This bracket holds the front of a pitch servo at the hips and ankles of a small walking robot, and carries the front pivot of the roll axis. One design should serve all four places, 1,200 a year.

Take the crossing of the two axes as datum: x along the pitch axis, y back, z toward the servo's tail. The servo fills x ±19, y ±10, z −10 to 30. M2 threads lie in both side faces at y = ±7.5: at z = 11 and 19.5 on the output face, at 11 and 25.5 on the other. Output may be on either side. Everything behind y = 0 belongs to another bracket, which uses the rear threads. Discs of 19 mm turn about the pitch axis from x = ±21.5 outward.

A 6 mm pivot sleeve butts at y = −13.5 on the roll axis and is clamped by an M3 screw from the front. A stalled pitch servo loads the pivot with 82 N across its axis. Dry indoor use.

A U of 1.5 mm 5052 sheet, laser-cut and bent, does this with two bends and no tooling of its own.

The cheeks lie on the servo's faces at x = ±19. Each has holes at all three heights, 11, 19.5 and 25.5 mm, so the output can be on either side and one part fits hips and ankles. They end at y = −4.7, in front of the other bracket's share, and start at z = 8. The screw heads at z = 11 stay outside the turning discs.

The front wall's outer face is at y = −13.5, where the sleeve butts. Its inner face is 2 mm from the servo, enough for the 1.5 mm body of a self-clinching M3 nut. A thread cut in 1.5 mm sheet would have only three turns.

Below the cheeks the wall narrows to a rounded tongue round the pivot. Above, an X of 3.5 mm bars braces a 29 × 17 mm opening and saves mass.

The part in OpenSCAD (millimetres):

```openscad
// Servo cage. Front half of a hip or ankle: holds the pitch servo and carries the roll pivot.

$fn = 96;

T = 1.5;
K = 2 * T;  // from the outer corner of a bend to where the flat begins; the inner radius is one thickness
M2_FREE = 2.4;
CLINCH_HOLE = 4.2;
LEG_TAIL = 30;
LEG_FACE = 19;
LEG_HOLE_X = 7.5;
LEG_ROWS = [11, 19.5, 25.5];  // heights of the M2 threads; a bracket has them all, so that it serves both legs
CAGE_X = LEG_FACE + T;
CAGE_Y = 13.5;
CAGE_GAP = 4.7;
CAGE_LOW = 8;

edge = CAGE_X - K;

function unit(v) = v / norm(v);

// The points of an arc of radius r that rounds the corner at p.
function corner_arc(before, p, after, r) =
    let (
        back = unit(before - p),
        on = unit(after - p),
        half = acos(back * on) / 2,
        centre = p + unit(back + on) * r / sin(half),
        start = p + back * r / tan(half) - centre,
        from = atan2(start[1], start[0]),
        sweep = sign(cross(-back, on)) * (180 - 2 * half),
        steps = ceil($fn * abs(sweep) / 360)
    )
    [for (i = [0 : steps]) centre + r * [cos(from + sweep * i / steps), sin(from + sweep * i / steps)]];

function xy(c) = [c[0], c[1]];

// A face through the corners [u, v, radius], each rounded by its radius if it has one.
module rounded_polygon(corners) {
    n = len(corners);
    polygon([
        for (i = [0 : n - 1])
            let (c = corners[i])
            each c[2] > 0
                ? corner_arc(xy(corners[(i + n - 1) % n]), xy(c), xy(corners[(i + 1) % n]), c[2])
                : [xy(c)]
    ]);
}

module soft(radius = 0.5) {
    offset(r = radius) offset(delta = -radius) children();
}

// Four triangular windows that leave an X of bars.
module cross_windows(wide, high, bar) {
    du = bar / 2 * norm([wide, high]) / high;
    dv = bar / 2 * norm([wide, high]) / wide;
    for (s = [-1, 1]) {
        soft() polygon([[s * du, 0], [s * wide / 2, -high / 2 + dv], [s * wide / 2, high / 2 - dv]]);
        soft() polygon([[0, s * dv], [-wide / 2 + du, s * high / 2], [wide / 2 - du, s * high / 2]]);
    }
}

module front() {
    translate([0, T - CAGE_Y, 0])
        rotate([90, 0, 0])
            linear_extrude(T)
                difference() {
                    rounded_polygon([
                        [edge, LEG_TAIL, 0], [edge, CAGE_LOW - 2, 1], [6, -8, 6],
                        [-6, -8, 6], [-edge, CAGE_LOW - 2, 1], [-edge, LEG_TAIL, 0]
                    ]);
                    translate([0, 17.5]) cross_windows(29, 17, 3.5);
                    circle(d = CLINCH_HOLE);
                }
}

// A quarter turn of sheet between the front and a side.
module bend() {
    translate([edge, K - CAGE_Y, CAGE_LOW])
        rotate([0, 0, -90])
            rotate_extrude(angle = 90)
                translate([T, 0]) square([T, LEG_TAIL - CAGE_LOW]);
}

module side() {
    translate([CAGE_X - T, 0, 0])
        rotate([90, 0, 90])
            linear_extrude(T)
                difference() {
                    rounded_polygon([
                        [K - CAGE_Y, CAGE_LOW, 0], [-CAGE_GAP, CAGE_LOW, 1.5],
                        [-CAGE_GAP, LEG_TAIL, 1.5], [K - CAGE_Y, LEG_TAIL, 0]
                    ]);
                    for (z = LEG_ROWS)
                        translate([-LEG_HOLE_X, z]) circle(d = M2_FREE);
                }
}

union() {
    front();
    for (m = [0, 1])
        mirror([m, 0, 0]) {
            bend();
            side();
        }
}
```
